- Closes the underside of a bench-mounted robot's base, keeping dust and splashes from the wiring. It comes off for service.
- Datum: the base's axis and the bench surface.
- The base has a recess, 131 mm in diameter and 5 mm deep from the bench.
- In its floor are six M3 threads on a 122 mm circle, at 45, 105, 165, 195, 255 and 315°.
- A flat rubber ring, 130 mm outside, 114 mm inside and 1 mm thick, lies on that floor and must be squeezed to 0.8 mm.
- Button screw heads are 1.65 mm high, and nothing may touch the bench.
- It carries no load from the arm.
- Indoor workshop, 5 to 40 °C. 800 a year.

The recess depth decides the thickness. Of its 5 mm, the squeezed gasket takes 0.8 and the screw heads 1.65. A 2 mm plate leaves 0.55 mm above the bench; 2.5 mm would leave only 0.05.

The plate is a flat disc that carries only the gasket's push, so I laser-cut it from 5052-H32 sheet. This needs no tool of its own, and the alloy resists splashes without paint. Tumbling takes off the sharp edges for the technician's hands.

At 130 mm in diameter, it has 0.5 mm of play all round in the recess and covers the gasket to its outer edge. The twelve holes are 3.4 mm wide, which takes up scatter between the laser-cut holes and the threads. They are evenly spaced, so the plate fits at twelve angles, whichever face is up, which does no harm to a plain disc.

Screws in the base's six threads alone would not keep the gasket squeezed all round. Rubber of about 2.5 MPa, squeezed by a fifth over its 8 mm width, pushes back with 4 N/mm. Over the 96 mm between the screws at 315 and 45°, that would bow the sheet by more than 0.5 mm, but the squeeze is only 0.2 mm, so dust and splashes could get in there. Over the four gaps of 64 mm the same push would bow it by about 0.2 mm, so the rubber would not be held at 0.8 mm there either. The plate therefore has six more holes on the same circle, at 15, 75, 135, 225, 285 and 345°. Every gap is 32 mm, where even an 8 mm wide strip of the sheet, held fast at both ends, would bow by only 0.03 mm. At these six angles I ask the base's designer for M3 threads like the others, and the gasket's designer for 3.4 mm holes. The price is six more button screws, which the technician has to undo for service.

The part in FreeCAD (millimetres):

```python
"""Base plate. z = 0 is its lower face, 2.2 mm above the bench; z points up into the base."""

import math
import FreeCAD as App
import Part
from FreeCAD import Vector

CLEARANCE = {2: 2.4, 2.5: 2.7, 3: 3.4, 6: 6.6}
BASE_PLATE_D = 130
BASE_PLATE = 2
BASE_PLATE_CIRCLE, BASE_PLATE_SCREWS = 122, range(15, 360, 30)  # close enough that the sheet keeps the gasket squeezed between them


def circle(d, angles):
    return [(d / 2 * math.cos(math.radians(a)), d / 2 * math.sin(math.radians(a))) for a in angles]


def bores(points, d, depth):
    """Plain holes up from z = 0."""
    return [Part.makeCylinder(d / 2, depth, Vector(x, y, 0)) for x, y in points]


plate = Part.makeCylinder(BASE_PLATE_D / 2, BASE_PLATE)
plate = plate.cut(bores(circle(BASE_PLATE_CIRCLE, BASE_PLATE_SCREWS), CLEARANCE[3], BASE_PLATE))

result = plate
Part.show(result)
```
